In a robot's neck, a 16 mm thick lever sits on a 10 mm shaft, midway between two fixed aluminium plates that stand 40 mm apart. Something must keep it in the middle: one piece on each side, so 24 a year.

From the lever's side face to the plate is 12 mm. The plate has a 14.5 mm hole round the shaft, with a 0.5 mm chamfer. Lever and shaft turn together through 45°, slowly and many times a day; the plates stand still. On one side a torsion spring surrounds the piece, and its coil closes to about 19 mm inside diameter at full nod.

A hand on the screen can push the lever sideways with 30 N. There is no lubrication, and the neck is hard to reach once it is built.

The lever turns and the plate does not, so one end of this spacer rubs. Acetal runs dry on aluminium, which a metal ring would not do for long. It is a plain tube, turned from bar.

Its length is 11.8 mm in the 12 mm space, so the joint keeps a little play and cannot bind. The 10.2 mm bore slides over the shaft.

The outside diameter is caught between two neighbours. It must be larger than the plate's chamfered hole, 15.5 mm at the mouth, and smaller than the closed spring at 19 mm. I choose 17 mm, which leaves about 1 mm round it. With 0.5 mm chamfers on its outer edges, the end face reaches 16 mm and bears on a narrow ring of 12.4 mm². At 30 N that is 2.4 MPa, acceptable for slow, occasional contact.

The model, in CadQuery:

```python
"""Lever spacer."""

import cadquery as cq

YOKE_HALF = 20
TILT_D = 10
LEVER_T = 16
SPACER_D = 17


def tube(outside, inside, length, lead=0):
    body = cq.Workplane("XY").circle(outside / 2).extrude(length)
    if lead:
        body = body.edges("%CIRCLE").chamfer(lead)
    return body.cut(cq.Workplane("XY").circle(inside / 2).extrude(length))


LEVER_SPACER = (SPACER_D, TILT_D + 0.2, YOKE_HALF - LEVER_T / 2 - 0.2)

result = tube(*LEVER_SPACER, 0.5)
```
